Customers of a robot plug their gripper's air and signals in beside the forearm. The part that holds the two bulkhead fittings is wanted 300 times a year. Both fittings have an M12 × 1 thread and a nut 17 mm across flats, and should face forward along the arm. The datum is the forearm's axis and the front of its root flange. The flange is 290 mm in diameter, and its screw heads stand up to 15 mm proud on a 244 mm circle. To the left, the elbow housing offers a flat face, parallel to the axis and 204 mm from it. It is about 86 mm long, ends some 26 mm behind the flange's front, and extends roughly 65 mm above and below the axis. It has two M8 threads, 16 mm deep, which lie 64 mm behind the flange's front, 48 mm above and below the axis. The lines come from above and behind. Apart from their pull and a hand on the plugs, nothing loads the part, but it moves with the arm in dust and spray.

One bend joins the two directions: a foot on the housing's side face, and a face plate across the arm that points the fittings forward. It is laser cut from 3 mm DC01 sheet, bent with a 3 mm inside radius and painted black against the spray.

The face plate stands 6 mm ahead of the flange. Its inner edge is cut back in a shallow hollow and stays at least 7 mm outside the flange's rim, so the flange screws remain free.

The fittings sit side by side in 12.2 mm holes, 34 mm apart, which leaves room for a spanner on the 17 mm nuts. They are 113 mm above the axis, near the top, where the lines arrive. The bend runs the full 245 mm height and stiffens both plates. Two M8 screws, 96 mm apart, hold the foot, whose corners are cut away where they carry nothing.

CAD program (CadQuery, mm):

```python
"""User bracket. x points forward along the arm, y to its left and z up.
The forearm's axis lies at y = 0, z = 255, and the front of its root flange at x = 264."""

import cadquery as cq

ELBOW_UP = 255  # height of the forearm's axis above the origin
CLEAR = {3: 3.4, 4: 4.5, 5: 5.5, 6: 6.6, 8: 9, 10: 11, 12: 13.5, 16: 17.5, 20: 22}

USER_HOLES = [(200, ELBOW_UP + 48), (200, ELBOW_UP - 48)]  # x, z


def outline(plane, origin, points, thick):
    """A plate through (x, y), or (x, y, radius) at a rounded corner."""
    flat = cq.Workplane(plane, origin=origin)
    plate = flat.polyline([p[:2] for p in points]).close().extrude(thick)
    for p in points:
        if len(p) == 3:
            corner = flat.plane.toWorldCoords((p[0], p[1], thick / 2))
            plate = plate.edges(cq.selectors.NearestToPointSelector(corner.toTuple())).fillet(p[2])
    return plate


USER_T, USER_X, USER_Y, USER_LOW, USER_HIGH = 3, 270, 204, 155, 400
USER_FACE = [(USER_Y - USER_T, USER_LOW), (124, USER_LOW, 6), (156, 222, 60), (156, 290, 60), (104, 378, 8), (104, USER_HIGH, 6), (USER_Y - USER_T, USER_HIGH)]  # y, z
USER_FOOT = [(USER_X - USER_T, USER_LOW), (USER_X - 14, USER_LOW, 6), (182, 192, 10), (182, 318, 10), (USER_X - 14, USER_HIGH, 6), (USER_X - USER_T, USER_HIGH)]  # x, z
USER_PORTS = [(y, 368) for y in (146, 180)]  # y, z

t = USER_T
face = outline("YZ", (USER_X, 0, 0), USER_FACE, t)
foot = outline("XZ", (0, USER_Y + t, 0), USER_FOOT, t)

corner = cq.Workplane("XY", origin=(USER_X - t, USER_Y - t, USER_LOW))
bend = (
    corner.circle(2 * t)
    .circle(t)
    .extrude(USER_HIGH - USER_LOW)
    .intersect(
        cq.Workplane("XY", origin=(USER_X - t, USER_Y - t, USER_LOW))
        .box(2 * t, 2 * t, USER_HIGH - USER_LOW, centered=False)
    )
)

bracket = (
    face.union(bend)
    .union(foot)
    .copyWorkplane(cq.Workplane("XZ", origin=(0, USER_Y, 0)))
    .pushPoints(USER_HOLES)
    .hole(CLEAR[8], t + 1)
    .copyWorkplane(cq.Workplane("YZ", origin=(USER_X + t, 0, 0)))
    .pushPoints(USER_PORTS)
    .hole(12.2, t + 1)
)

result = bracket
```
